- First gear of a servo, on the motor's shaft: 17 mN m at stall, 15,800 rpm free, with hard reversals.
- Datum: the shaft's shoulder, 1.5 mm across; z away from the motor.
- Shaft end: 0.98 mm across and 1.8 mm long, with a flat 0.39 mm off the axis.
- Mates with a 48-tooth wheel, module 0.3, 20°, shift -0.55, 8.4 mm away, between z 0.58 and 1.58.
- Turns in a hole 4.1 mm across; another gear passes at z 2.0.
- Greased.
- Needed: 50,000 a year.

The centre distance and the wheel leave 8 teeth: 2 x 8.4 / 0.3 - 48. So few teeth would be undercut, so the profile is shifted by +0.55. That also raises the root circle to 1.98 mm and leaves a rim of 0.49 mm round the 1 mm hole. Unshifted, it would be 0.33 mm.

A press fit would stretch that thin rim. Instead the hole is D-shaped: the shaft's flat drives the pinion, and retaining compound in the 0.01 mm gap holds it. The hole is broached from a 0.75 mm pilot.

It is turned, broached and hobbed from 420 stainless, then hardened to 54 HRC, since each tooth meets the wheel six times as often as the wheel's own teeth do. At 1.8 mm long it covers the wheel's face with margin at both ends and stays 0.2 mm below the gear that passes over it.

The model, in CadQuery:

```python
"""Motor pinion. The shaft's flat drives it and retaining compound holds it, so that no press stretches its rim."""

from math import acos, cos, pi, radians, sin, sqrt, tan
import cadquery as cq


class Gear:
    def __init__(self, module, teeth, shift, topping=0, backlash=0.015):
        self.module = module
        self.teeth = teeth
        self.shift = shift
        self.topping = topping  # taken off the tip diameter
        self.backlash = backlash

    @property
    def tip_d(self):
        return round(self.module * (self.teeth + 2 + 2 * self.shift) - self.topping, 2)


motor_pinion = Gear(0.3, 8, 0.55, 0.1)
pressure_angle = 20
tooth_chamfer = 0.15
bore_chamfer = 0.1
motor_pinion_l = 1.8
motor_pinion_bore, motor_pinion_flat, motor_pinion_pilot = 1, 0.4, 0.75  # a D-shaped hole, broached from the pilot; its flat lies so far off the axis


def half_section(points):
    """The section of a turned piece, from (diameter, z) points."""
    return cq.Workplane("XZ").polyline([(d / 2, z) for d, z in points]).close()


def tooth_gaps(gear, length):
    """The gaps of an involute gear that has a tooth on +x."""
    alpha, pitch_r = radians(pressure_angle), gear.module * gear.teeth / 2
    base_r, root_r = pitch_r * cos(alpha), pitch_r - gear.module * (1.25 - gear.shift)
    foot_r, outer_r = root_r + 0.1 * gear.module, gear.tip_d / 2 + 0.02 * gear.module
    gap = gear.module * (pi / 2 - 2 * gear.shift * tan(alpha)) + gear.backlash

    def flank(r, side):
        roll = acos(min(base_r / r, 1))
        angle = gap / (2 * pitch_r) + tan(roll) - roll - tan(alpha) + alpha
        return r * cos(angle), side * r * sin(angle)

    radii = [base_r + (outer_r - base_r) * (k / 5) ** 1.5 for k in range(6)]
    one = (
        cq.Workplane("XY")
        .moveTo(*flank(foot_r, 1))
        .lineTo(*flank(base_r, 1))
        .spline([flank(r, 1) for r in radii[1:]], includeCurrent=True)
        .lineTo(outer_r + gear.module, 0)
        .lineTo(*flank(outer_r, -1))
        .spline([flank(r, -1) for r in radii[-2::-1]], includeCurrent=True)
        .lineTo(*flank(foot_r, -1))
        .threePointArc((root_r, 0), flank(foot_r, 1))
        .close()
        .extrude(length)
        .val()
    )
    return (
        cq.Workplane("XY")
        .polarArray(0, 180 / gear.teeth, 360, gear.teeth)
        .eachpoint(lambda loc: one.moved(loc), True)
    )


# The motor pinion's hole
half_flat = sqrt((motor_pinion_bore / 2) ** 2 - motor_pinion_flat ** 2)
d_hole = (
    cq.Workplane("XY")
    .moveTo(motor_pinion_flat, -half_flat)
    .lineTo(motor_pinion_flat, half_flat)
    .threePointArc((-motor_pinion_bore / 2, 0), (motor_pinion_flat, -half_flat))
    .close()
    .extrude(motor_pinion_l)
)

tip_d, c, mouth = motor_pinion.tip_d, tooth_chamfer, motor_pinion_bore + 2 * bore_chamfer
pinion = (
    half_section([(tip_d, 0), (tip_d, motor_pinion_l - c), (tip_d - 2 * c, motor_pinion_l), (motor_pinion_pilot, motor_pinion_l),
                  (motor_pinion_pilot, (mouth - motor_pinion_pilot) / 2), (mouth, 0)])
    .revolve(360, (0, 0), (0, 1))
    .cut(d_hole)
    .cut(tooth_gaps(motor_pinion, motor_pinion_l))
)

result = pinion
```
